- Closes one end of an electronics box that rides on a robot's arm in the rain.
- Datum: middle of the box's floor; y across, z up from the floor's outer face.
- Box body: a folded channel of 1.5 mm aluminium, 122 wide outside, with 3 mm outer radii at the floor and at the lips. Its walls end at z 54 in inward lips 17 wide.
- A foam gasket 3 mm thick lies on the lips and has to carry on across this end at z 54. The lid above squeezes it by a third.
- Two M4 threads are wanted at y ±37, z 47, closed with short screws.
- Load: gasket pressure and knocks.
- 50 a year.

Ends folded from the channel's own sheet would leave open corners exactly where the gasket must seal. A separate plate, welded on all round, closes them.

It is 5052, like the channel, so the two weld well. At 1.5 mm its top edge would be a knife under the foam. At 3 mm it gives the gasket a usable seat, and the corner is stiff enough to take knocks.

The outline is 122 × 54 with 3 mm corner radii, the same as the channel's outside, so the weld can be dressed flush. The top edge lies level with the lips, which keeps the gasket in one plane.

Two 5.4 mm holes take pressed-in M4 nuts. Both ends of the box use the same plate. It is laser-cut and powder-coated after welding.

The model, in FreeCAD:

```python
"""Arm box end. x = 0 is the middle of its thickness, 173.5 along the box from the datum."""

import FreeCAD as App
import Part
from FreeCAD import Vector

X = Vector(1, 0, 0)
SIDES = (-1, 1)


def both(*points):
    """Each point and its image on the other side."""
    return [(s * p[0], *p[1:]) for p in points for s in SIDES]


CLINCH = {4: (5.4, 7.9, 2), 5: (6.4, 8.7, 2), 6: (8.7, 11, 4)}  # hole, body, height
GASKET_GAP = 2
BOX_T = 1.5
BOX_END_T = 3
ARM_BOX = (350, 122, 56)
ARM_END_SCREWS = both((37, 47))

size = ARM_BOX
d = CLINCH[4][0]
points = ARM_END_SCREWS

end = Part.makeBox(BOX_END_T, size[1], size[2] - GASKET_GAP, Vector(-BOX_END_T / 2, -size[1] / 2, 0))
corners = [e for e in end.Edges if e.BoundBox.XLength > BOX_END_T / 2]
end = end.makeFillet(2 * BOX_T, corners)

holes = [Part.makeCylinder(d / 2, 2 * BOX_END_T, Vector(-BOX_END_T, y, z), X) for y, z in points]
end = end.cut(holes)

result = end
Part.show(result)
```
